Frame of a two-objective microscope. Datum: midway between the objectives, on the underside; x to the rear.

- Two carriers, x -34 to 24.9 and out to y ±80.5, slide along y on a floor at z 6. Their necks, 20 thick, pass through it and stop at y ±20 and ±40.
- M4 clamp screws enter from the front at z 21, y ±56 to ±76.
- Lamps, M10 x 1, shine inward along y at z 37 through splitter cubes. Light that passes these must not cross over.
- Prism mounts against x -34: M3 at y ±51.5, z 49.8 and 73.8.
- A 16 mm knife-edge prism sits at z 62.7.
- A relay cell, M28 x 1, screws along the axis at z 132 to 141.
- The viewing head, 2 kg, 64 wide, stands at z 141: M4 at x -23 and 15, y ±25.
- A plate closes x 25 and carries the whole microscope: M3 at y ±68, z 3.5, and at y ±14, z 137.

40 a year.

All the optics refer to each other, so one piece carries them, milled from a 6061 block and hollowed from the back. Solid it would weigh 3.6 kg; with a 5 mm front, 4 mm sides and a 6 mm floor about 0.8 is left. At 40 a year a casting pattern would not save the machining.

It is 170 wide, which holds the carriers at full spread, and narrows above z 84 to the head's 64.

Each neck runs in a floor slot 20.4 wide and 40 long. Its ends stop the neck at 20 and 40 from the middle. Matching slots in the front pass the clamp screws.

A wall between the cubes catches the lamps' spare light. Its faces lean by 12°, so what the black surface still reflects leaves 24° off the beam. The top of the same wall is the knife-edge prism's shelf.

The ceiling is 9 thick and gives the relay cell nine turns of thread.

CAD program (build123d, mm):

```python
"""Microscope bridge."""

from math import sqrt
from build123d import *

UP = (0, 0, 1)
FRONT = (-1, 0, 0)
REAR = (1, 0, 0)
NEAR = (0, -1, 0)
FAR = (0, 1, 0)
CUT = Mode.SUBTRACT
PITCH = {2: 0.4, 3: 0.5, 4: 0.7, 5: 0.8, 6: 1, 8: 1.25, 10: 1.5, 12: 1.75}
CLEARANCE = {3: 3.4, 4: 4.5, 5: 5.5, 6: 6.6, 8: 9}


def at(point, way=UP, across=None):
    """A place whose z points along way, and whose x along across."""
    return Location(Plane(point, x_dir=across, z_dir=way))


def both(size, middle=0):
    return middle - size, middle + size


def grid(xs, ys, zs, way=UP):
    xs, ys, zs = (v if isinstance(v, (tuple, list)) else (v,) for v in (xs, ys, zs))
    return [at((x, y, z), way) for x in xs for y in ys for z in zs]


SCOPE_FRONT = -39
SCOPE_BACK = 25
SCOPE_HALF, SCOPE_EAVE, SCOPE_H, SCOPE_NECK, SCOPE_FLOOR = 85, 84, 141, 32, 6
SCOPE_SCREWS = ((-68, 3.5), (68, 3.5), (-14, 137), (14, 137))  # y, z
OBJECTIVE_Y = 20
SPREAD = 20
CARRIER_H = 23
CUBE = 16
CLAMP_Y = 56
CLAMP_Z = 21
LAMP_Z = SCOPE_FLOOR + CARRIER_H + CUBE / 2
PORRO = 25
MOUNT_Y = 48.5
MOUNT_T = 6
MOUNT_SCREWS = both(12)
BEAM_Z = LAMP_Z + CUBE
PORRO_Z, EDGE_Z = (BEAM_Z + k * PORRO / sqrt(8) for k in (1, 2))
MOUNT_SCREW_Z = [PORRO_Z + z for z in MOUNT_SCREWS]
SHELF_Z, TRAP_Z, SCOPE_CEILING = EDGE_Z - CUBE / 2, (22, 46), SCOPE_H - 9
PRISM_SCREW_X = (-23, 15)
PRISM_SCREW_Y = both(25)
RELAY_THREAD = 28


def outline(corners):
    """A face through corners (u, v) or (u, v, radius)."""
    with BuildSketch() as sketch:
        Polygon(*[corner[:2] for corner in corners], align=None)
        for u, v, radius in (corner for corner in corners if len(corner) == 3):
            fillet(sketch.vertices().sort_by_distance((u, v, 0))[0], radius)
    return sketch.sketch


def prism(corners, span, plane=Plane.XY, mode=Mode.ADD):
    extrude(plane.offset(span[0]) * outline(corners), span[1] - span[0], dir=plane.z_dir, mode=mode)


def disc(d, z, centre=(0, 0), mode=Mode.ADD):
    with Locations((*centre, (z[0] + z[1]) / 2)):
        Cylinder(d / 2, z[1] - z[0], mode=mode)


def drill(places, d, depth, mode=CUT):
    with Locations(*places):
        Cylinder(d / 2, depth, align=(Align.CENTER, Align.CENTER, Align.MAX), mode=mode)


def tap(places, size, depth):
    """Blind threads, with the tap drill three pitches deeper."""
    drill(places, size, depth)
    drill(places, round(size - PITCH[size], 1), depth + 3 * PITCH[size])


def countersink(places, size, depth):
    """For ISO 10642 heads."""
    drill(places, CLEARANCE[size], depth)
    with Locations(*places):
        Cone(size / 2, 1.12 * size, 0.62 * size, align=(Align.CENTER, Align.CENTER, Align.MAX), mode=CUT)


def bridge_outline():
    return [(-SCOPE_HALF, 0, 2), (SCOPE_HALF, 0, 2), (SCOPE_HALF, SCOPE_EAVE, 2), (SCOPE_NECK, SCOPE_H), (-SCOPE_NECK, SCOPE_H), (-SCOPE_HALF, SCOPE_EAVE, 2)]


wall = SCOPE_FRONT + 5
with BuildPart() as bridge:
    prism(bridge_outline(), (SCOPE_FRONT, SCOPE_BACK), Plane.YZ)
    # Room of the carriers and thread of the relay's cell; the wall under the knife edge traps each lamp's spare light
    side = [(SCOPE_HALF - 4, SCOPE_FLOOR, 8), (SCOPE_HALF - 4, SCOPE_EAVE - 4, 8), (SCOPE_NECK, SCOPE_CEILING, 8)]
    prism(side + [(-y, z, r) for y, z, r in side[::-1]], (wall, SCOPE_BACK), Plane.YZ, CUT)
    trap = [(2, TRAP_Z[0]), (7, TRAP_Z[1]), (7, SHELF_Z)]
    prism(trap + [(-y, z) for y, z in trap[::-1]], (wall, SCOPE_BACK), Plane.YZ)
    countersink(grid(SCOPE_FRONT, both(MOUNT_Y + MOUNT_T / 2), MOUNT_SCREW_Z, FRONT), 3, wall - SCOPE_FRONT)
    disc(RELAY_THREAD, (SCOPE_CEILING, SCOPE_H), mode=CUT)
    with BuildSketch():
        with Locations(*[(0, y) for y in both(OBJECTIVE_Y + SPREAD / 2)]):
            SlotOverall(SPREAD + 20, 20.4, rotation=90)
    extrude(amount=SCOPE_FLOOR, mode=CUT)
    with BuildSketch(Plane.YZ.offset(SCOPE_FRONT)):
        with Locations(*[(y, CLAMP_Z) for y in both(CLAMP_Y + SPREAD / 2)]):
            SlotCenterToCenter(SPREAD, 4.5)
    extrude(amount=5, mode=CUT)
    drill([at((0, SCOPE_HALF, LAMP_Z), FAR), at((0, -SCOPE_HALF, LAMP_Z), NEAR)], 10, 4)
    drill(grid(PRISM_SCREW_X, PRISM_SCREW_Y, SCOPE_H), 4, 10)
    tap([at((SCOPE_BACK, y, z), REAR) for y, z in SCOPE_SCREWS], 3, 8)

result = bridge.part
```
